Each motor of a light quadcopter stands over a leg. The same four screws hold motor and leg.

Datum: the motor's axis at floor level, with x pointing outward along the arm.

- The motor seat's underside is at z 40 mm, with a 7 mm central hole.
- Four M2 screws lie on a 12 mm circle, at 45° to the arm. Their heads are 3.8 mm across, and a straight driver must reach them from below.
- Cooling air enters the seat through two windows, 3.4 × 3.8 mm, at y ±6.8 mm. They must stay open.
- A knock of 10 N acts outward at the foot.
- Landings are on hard floors, in dry weather.
- Needed: 80,000 a year.

A leg that bends a little survives hard landings better than a stiff one, so I choose unfilled PA6. It is injection moulded, parted in the plane of the loop, and one slide forms the top plate.

The leg is a U loop 13.2 mm wide, of 2 mm strap. It lies in the arm's plane, so its two straps share an outward knock. Taken as separate cantilevers, they see 5 × 37.5 = 188 N mm each, or 39 MPa on a 7.25 × 2 mm section. The joined foot lowers that.

The loop sits inward of the motor's axis, which leaves the two outer screws free. Two scallops in the foot let a driver pass to the inner ones.

The plate is 20.6 mm across and 1.5 mm thick, with matching air windows. A hollow spigot of 6.85 mm centres it in the seat. A rib 4 mm wide stiffens the plate between the screw heads.

CAD program (CadQuery, mm):

```python
"""Leg."""

from math import radians, sqrt, tan
import cadquery as cq

RIB_DRAFT = 0.6
M2_CLEAR = 2.3
SEAT_Z = 40
SEAT_HOLE_D = 7
AIR_R, AIR_WINDOW = 6.8, (3.4, 3.8)  # cooling air for the windings, through seat and leg
LEG_PLATE_Z, LEG_PLATE_D = 38.5, 20.6
LEG_OUT, LEG_SPAN, LEG_T = 1, 13.2, 2
LEG_TOP_W, LEG_FOOT_W = 7.4, 6
LEG_RIB_W, LEG_RIB_H = 4, 2  # between the screw heads
DRIVER_WAY_D = 4.2  # past the foot to the inner motor screws
MOTOR_PCD = 12


def lean(height, draft):
    return abs(height) * tan(radians(draft))


def level(z):
    return cq.Workplane("XY", origin=(0, 0, z))


def pin(d, z0, z1, draft):
    """A boss or cored hole, d across at z0 and narrowing toward z1."""
    wide, narrow = d / 2, d / 2 - lean(z1 - z0, draft)
    low, high = (wide, narrow) if z1 > z0 else (narrow, wide)
    return cq.Workplane(obj=cq.Solid.makeCone(low, high, abs(z1 - z0), cq.Vector(0, 0, min(z0, z1))))


def motor_screws(d, z0, z1):
    return level(z0).polarArray(MOTOR_PCD / 2, 45, 360, 4).circle(d / 2).extrude(z1 - z0)


def air_windows(z):
    return (
        level(z)
        .pushPoints([(0, -AIR_R), (0, AIR_R)])
        .rect(*AIR_WINDOW)
        .extrude(SEAT_Z - z)
        .edges("|Z")
        .fillet(1.2)
    )


def make_leg():
    middle, radius = LEG_OUT - LEG_SPAN / 2, LEG_SPAN / 2
    inner = radius - LEG_T
    loop = (
        cq.Workplane("XZ")
        .moveTo(middle - radius, radius)
        .threePointArc((middle, 0), (middle + radius, radius))
        .lineTo(middle + radius, SEAT_Z + 1)
        .lineTo(middle - radius, SEAT_Z + 1)
        .close()
        .extrude(LEG_TOP_W / 2, both=True, taper=RIB_DRAFT)
    )
    eye = (
        cq.Workplane("XZ")
        .moveTo(middle - inner, radius)
        .threePointArc((middle, LEG_T), (middle + inner, radius))
        .lineTo(middle + inner, LEG_PLATE_Z - 1)
        .tangentArcPoint((-1, 1))
        .lineTo(middle - inner + 1, LEG_PLATE_Z)
        .tangentArcPoint((-1, -1))
        .close()
        .extrude(LEG_TOP_W / 2 + 0.1, both=True, taper=-RIB_DRAFT)
    )
    sides = (
        cq.Workplane("YZ")
        .polyline([(LEG_FOOT_W / 2, -1), (LEG_TOP_W / 2 - 0.05, SEAT_Z), (0.05 - LEG_TOP_W / 2, SEAT_Z), (-LEG_FOOT_W / 2, -1)])
        .close()
        .extrude(LEG_SPAN + 1, both=True)
    )
    rib = (
        cq.Workplane("XZ")
        .moveTo(middle, LEG_PLATE_Z + 0.5 - (LEG_RIB_H + 0.5) / 2)
        .rect(LEG_SPAN - LEG_T, LEG_RIB_H + 0.5)
        .extrude(LEG_RIB_W / 2, both=True, taper=RIB_DRAFT)
    )
    # the plate under the motor seat
    half, root = LEG_PLATE_D / 2 + 1, LEG_PLATE_Z - lean(MOTOR_PCD / 2 / sqrt(2), RIB_DRAFT)
    edge = root + lean(half, RIB_DRAFT)
    roof = (
        cq.Workplane("YZ")
        .polyline([(0, root), (half, edge), (half, SEAT_Z), (-half, SEAT_Z), (-half, edge)])
        .close()
        .extrude(half, both=True)
    )
    plate = level(LEG_PLATE_Z - 1).circle(LEG_PLATE_D / 2).extrude(SEAT_Z - LEG_PLATE_Z + 1).intersect(roof)
    return (
        loop.cut(eye)
        .intersect(sides)
        .union(rib)
        .union(plate)
        .union(pin(SEAT_HOLE_D - 0.15, SEAT_Z, SEAT_Z + 1, 10))
        .cut(pin(SEAT_HOLE_D - 2.4, SEAT_Z + 1, SEAT_Z - 0.4, 5))
        .cut(motor_screws(M2_CLEAR, LEG_PLATE_Z - 0.2, SEAT_Z))
        .cut(motor_screws(DRIVER_WAY_D, 0, radius))
        .cut(air_windows(LEG_PLATE_Z - 0.2))
    )


result = make_leg()
```
